In a robot's forearm, a thin steel cable tube is held at one end only, and this part centres and holds it there. The forearm's cast wall is 20 mm thick with a 50 mm bore; its front face is the datum. The tube is 25 mm outside and runs from 2 mm ahead of that face to 248 mm behind it. A gearbox lies against the wall's rear face, and further back, to 245 mm behind the datum, a fast-turning shaft with a 29 mm bore surrounds the tube, which must not touch it. Screw heads ring the front of the bore and leave a 65 mm circle free. The tube weighs about 0.2 kg and only guides leads. The joint is never taken apart, and 400 are needed a year.

The tube reaches far back from a short hold, so what counts is how straight this bush keeps it. The tube has 2 mm of room inside the turning shaft.

I turn the bush from 6061 bar. Its bore is 25.1 mm and 20 mm long. The chamfers leave 19 mm of it to guide the tube. With 0.1 mm of play the tube can tilt by 0.1/19, which moves its far end, about 240 mm from the bush's middle, by 1.3 mm. A tube of full size stays clear. A bush half as long would let it touch. So would a tube 0.1 mm under size, as stock tube may be: the play doubles, and the far end can move by 2.5 mm. That end must therefore be held within 0.5 mm of the wall bore's axis until the glue has set.

The body is 49.92 mm in the 50 mm bore and 18 mm long, so it ends 2 mm short of the gearbox. A flange of 56 mm, 2 mm thick, seats on the wall's front face and squares the bush; it stays inside the ring of screw heads.

The load is small and the joint permanent, so both fits are glued. The play leaves room for the adhesive, and the aluminium stays bare because glue would only hold to a coating.

The model, in FreeCAD:

```python
"""J4 tube bush."""

import FreeCAD as App
import Part
from FreeCAD import Vector

PLAY = 0.04


def turned(profile):
    """Revolves an (r, z) profile about the z axis."""
    points = [Vector(r, 0, z) for r, z in profile]
    face = Part.Face(Part.makePolygon(points + points[:1]))
    return face.revolve(Vector(0, 0, 0), Vector(0, 0, 1), 360)


def stepped(outside, inside=(), edge=0.5):
    """The (r, z) profile of a turned piece from its (diameter, from, to) steps, with both ends chamfered."""
    def line(steps, way):
        points = [(d / 2, z) for d, z0, z1 in steps for z in (z0, z1)]
        (r0, z0), (r1, z1) = points[0], points[-1]
        return [(r0 - way * edge, z0), (r0, z0 + edge), *points[1:-1], (r1, z1 - edge), (r1 - way * edge, z1)]
    return line(outside, 1) + (line(inside, -1)[::-1] if inside else [(0, outside[-1][2]), (0, outside[0][1])])


FORE_WALL_X = 270
FORE_TUBE_D = 25
FORE_TUBE_X = (22, FORE_WALL_X + 2)
BUSH_D = 50
BUSH_PROFILE = stepped([(BUSH_D - 2 * PLAY, -18, 0), (BUSH_D + 6, 0, FORE_TUBE_X[1] - FORE_WALL_X)], [(FORE_TUBE_D + 0.1, -18, FORE_TUBE_X[1] - FORE_WALL_X)])

bush = turned(BUSH_PROFILE)

result = bush
Part.show(result)
```
